- One of a pair of parallel handles for close-grip pull-ups.
- It stands at right angles on a 26.9 mm round steel bar, level, pointing towards the wall. Datum: the bar's centre line.
- A soft grip, made for 26.9 mm tube, covers the outer 131 mm and centres the hand 63.5 mm from the tube's end. It goes on after the handle is fixed, and its mouth must stay clear of the joint.
- The hand pulls down with 600 N; no set at 1.5 times.
- 6,000 a year, used indoors with sweaty hands.

Grip and bar leave the length and wall to me. I end the tube 165 mm from the bar's centre, which leaves 20 mm between the bar's surface and the grip's mouth for the weld.

The hand is then 88 mm from the bar's surface, and 600 N there gives 53 N m. Pipe of 26.9 x 2.3 mm in S355 has a modulus of 1,008 mm³, so it sees 52 MPa.

The inner end is milled to the bar's curve, so that it seats closely. As both tubes have the same diameter, a full cope would run out into two feather edges that burn away in welding. So the tube is first sawn square 7 mm short of the bar's centre, and each side of the cope ends in a small flat land.

The model, in FreeCAD:

```python
"""Narrow handle. Coped to the bar, whose centre line is the y axis."""

import FreeCAD as App
import Part
from FreeCAD import Vector

ROUND = 26.9  # 3/4 inch pipe
HANDLE_WALL = 2.3
NARROW_REACH = 165  # from the bar's centre
COPE_TIP = 7  # the coped end stops this far short of the bar's centre, so that it keeps a land

bar = Part.makeCylinder(ROUND / 2, 2 * ROUND, Vector(0, -ROUND, 0), Vector(0, 1, 0))

base = Vector(0, 0, COPE_TIP)
length = NARROW_REACH - COPE_TIP
outside = Part.makeCylinder(ROUND / 2, length, base)
bore = Part.makeCylinder(ROUND / 2 - HANDLE_WALL, length, base)
handle = outside.cut(bore).cut(bar)

result = handle
Part.show(result)
```
